1,000 a year, two to a machine: the closing piece on top of a roof post.

The post is a steel tube, 40 x 80 mm outside and 37.6 x 77.6 inside, with 2.4 mm outer corners. The piece is welded on its end and mustn't stand outside the tube. The tube's length will be cut to suit the thickness.

The roof sheet lies on top. Two M6 screws come down through it, on the tube's long centre line, 22 mm either side of the middle. Nobody can reach inside the tube once it's closed, and the roof may have to come off again years later.

The roof hangs forward along the tube's long side and puts 48 N m on each post. The joint is out of sight, dry and indoors.

The screws need threads that stay put in a closed tube, so I press M6 clinch nuts into a plate before it's welded on. Their shanks set the two 8.7 mm holes, 44 mm apart; the nut bodies hang inside the tube.

The plate is 39 x 79 mm. It rests on the tube's walls and leaves a 0.5 mm step all round for the weld, so the bead needn't stand proud.

The roof tries to tip about the plate's front edge. The rear screw is 61.5 mm from there and pulls with 48,000 / 61.5 = 780 N if the other one does nothing. The tube's 1.2 mm walls are too thin to hold the edges of a 3 mm plate rigid, so I take it as a strip that only rests on both long walls. With 31 mm left beside the hole, it sees 780 x 37.6 / 4 = 7,330 N mm, or about 160 MPa. DC01, the cabinet's sheet steel, may yield from 140 MPa, so it falls short by some 20 MPa. Before any are made, the plate's steel must change to S235, still 3 mm thick, which holds to 235 MPa.

It's a flat laser-cut blank with no bends, powder coated with the cabinet.

CAD program (build123d, mm):

```python
"""Post cap."""

from build123d import *

HEAVY = 3.0
CLINCH = {3: (4.2, 6.3, 1.5), 4: (5.4, 7.9, 2), 6: (8.7, 11, 4)}  # shank, body, height
POST_W = 40
POST_D = 80
CAP_SCREWS = [(0, -22), (0, 22)]
SKETCH_ON = {"x": (Plane.YZ, 1), "y": (Plane.XZ, -1), "z": (Plane.XY, 1)}  # sketch coordinates: (y, z), (x, z), (x, y)
CUT = Mode.SUBTRACT


def raise_sketch(sketch, axis, lo, hi, mode=Mode.ADD):
    """Extrudes a sketch that is square to the axis from lo to hi."""
    plane, way = SKETCH_ON[axis]
    extrude(plane.offset(way * lo) * sketch, amount=hi - lo, dir=plane.z_dir * way, mode=mode)


def rect(u0, u1, v0, v1, r=0):
    with BuildSketch() as s:
        with Locations(((u0 + u1) / 2, (v0 + v1) / 2)):
            RectangleRounded(abs(u1 - u0), abs(v1 - v0), r) if r else Rectangle(abs(u1 - u0), abs(v1 - v0))
    return s.sketch


def around(u, v, w, h, r=0):
    return rect(u - w / 2, u + w / 2, v - h / 2, v + h / 2, r)


def circles(d, spots=((0, 0),)):
    with BuildSketch() as s:
        with Locations(*spots):
            Circle(d / 2)
    return s.sketch


def holes(axis, lo, hi, d, spots=((0, 0),)):
    raise_sketch(circles(d, spots), axis, lo, hi, CUT)


with BuildPart() as p:
    raise_sketch(around(0, 0, POST_W - 1, POST_D - 1, 2), "z", 0, HEAVY)
    holes("z", 0, HEAVY, CLINCH[6][0], CAP_SCREWS)

result = p.part
```
